Oil vapour that leaves a diffusion pump must condense in the exhaust elbow, so the elbow needs water cooling all round. It is a steel 90° bend, 219.1 mm outside on a 305 mm centreline radius, from horizontal up to vertical. Design the water tube that wraps it.

The tube goes on complete, over one end of the bare elbow. Both elbow ends are then welded to their neighbours, so keep 10 mm clear of them.

Each tube end enters a fitting with a socket 12.8 mm across and 12 mm deep. The fitting has a flat sole that must come down on the elbow's wall. The sole lies 8 mm under the tube's axis at the socket mouth and slopes away at 25°. Both fittings belong on the right-hand side seen from the pump, within 30° of the horizontal.

Flow is 15.1 L/min at up to 7 bar. Yearly need: 100.

A winding on a bend cannot keep one spacing, so I step it by angle: 12° of the bend for each turn. On the wall that is 41 mm along the inside of the bend and 87 mm along the outside. The 6.85 turns run from 4° to 86° and bring both ends round to the side where the fittings belong.

I use soft copper tube, 12.7 × 1 mm, in one piece of about 5.1 m, wound on a ring roller. It is brazed to the elbow. At 7 bar the tube wall carries 0.7 × 10.7 / 2 = 3.7 MPa. The water runs at 2.8 m/s, which is fast enough that wear of the copper needs watching.

The turns are drawn about 0.2 mm off the elbow, but a bought elbow can be 1% over size, which is 2.2 mm across. So the finished coil is sprung open by turning its ends back about 25° in all, which adds 232 × 25 / (6.85 × 360) = 2.4 mm across. It is then swung on about the centre of the bend and drawn tight by its ends. Each end leaves the wall as a straight of 40 mm. The last 12 mm fill the socket, and the rest brings the sloping sole down on the steel.

The model, in build123d:

```python
"""Elbow coil. The origin is the centre of the bend, z is up and the pump lies toward -x; the winding starts at the elbow's upper end."""

from itertools import pairwise
from math import cos, radians, sin, sqrt
from build123d import *

ELBOW_D = 219.1
ELBOW_R = 305
TUBE_D = 12.7
TUBE_WALL = 1
SOLDER = 0.1
SLEEVE_D, SLEEVE_L, SLEEVE_LAP, RAMP = 17.8, 27, 13, 0.03  # only for coils joined from several lengths; this one has no splice
LIE = TUBE_D / 2 + SOLDER
SLEEVE_LIE = SLEEVE_D / 2 + SOLDER
ELBOW_FROM, ELBOW_START, ELBOW_TURNS, ELBOW_PITCH = 4, -45, 6.85, 12  # pitch in degrees of the bend
SOCKET_L = 12
SOCKET_WALL = 1.6
PIPE_SOLE = 25


def polar(r, angle, z=0):
    return Vector(r * cos(radians(angle)), r * sin(radians(angle)), z)


def mark(point, turn, *lift, ahead=0):
    """A point of a winding and the way on from it."""
    along = (point(turn + 0.001) - point(turn - 0.001)).normalized()
    return point(turn, *lift) + along * ahead, along


def winding(point, start, end, pairs, lead=0, tail=0):
    """Pairs of tangent arcs that follow point(turn) from start to end, between a straight lead and tail; an end without one rises into a splice."""
    first, last = start if lead else start + RAMP, end if tail else end - RAMP
    marks = [mark(point, first + (last - first) * step / pairs) for step in range(pairs + 1)]
    if not lead:
        marks.insert(0, mark(point, start, SLEEVE_LIE, ahead=SLEEVE_L / 2))
    if not tail:
        marks.append(mark(point, end, SLEEVE_LIE, ahead=-SLEEVE_L / 2))
    path = [Line(marks[0][0] - marks[0][1] * (lead or SLEEVE_LAP), marks[0][0])]
    for (a, way_a), (b, way_b) in pairwise(marks):
        chord, both = b - a, way_a + way_b
        reach = chord.dot(chord) / (chord.dot(both) + sqrt(chord.dot(both) ** 2 + (4 - both.dot(both)) * chord.dot(chord)))
        path.append(TangentArc(a, (a + b + (way_a - way_b) * reach) / 2, tangent=way_a))
        path.append(TangentArc(path[-1] @ 1, b, tangent=path[-1] % 1))
    return path + [Line(b, b + way_b * (tail or SLEEVE_LAP))]


def on_elbow(turn, lift=LIE + SOLDER):
    return (Vector(ELBOW_R, 0) + polar(ELBOW_D / 2 + lift, ELBOW_START + 360 * turn)).rotate(Axis.Y, ELBOW_FROM + ELBOW_PITCH * turn)


def run_out(r, sole=PIPE_SOLE):
    """The straight end of a coil that brings its fitting's sole down on a wall of radius r."""
    return (r + SOLDER / 2 - (r + SOLDER / 2 - SOCKET_WALL) * cos(radians(sole))) / sin(radians(sole)) + SOCKET_L


ELBOW_PATH = winding(on_elbow, 0, ELBOW_TURNS, 60, run_out(ELBOW_D / 2), run_out(ELBOW_D / 2))
path = ELBOW_PATH
d = TUBE_D
wall = TUBE_WALL

with BuildPart() as part:
    with BuildSketch(Plane(path[0] @ 0, z_dir=path[0] % 0)):
        Circle(d / 2)
        if wall:
            Circle(d / 2 - wall, mode=Mode.SUBTRACT)
    sweep(path=Wire(path))

result = part.part
```
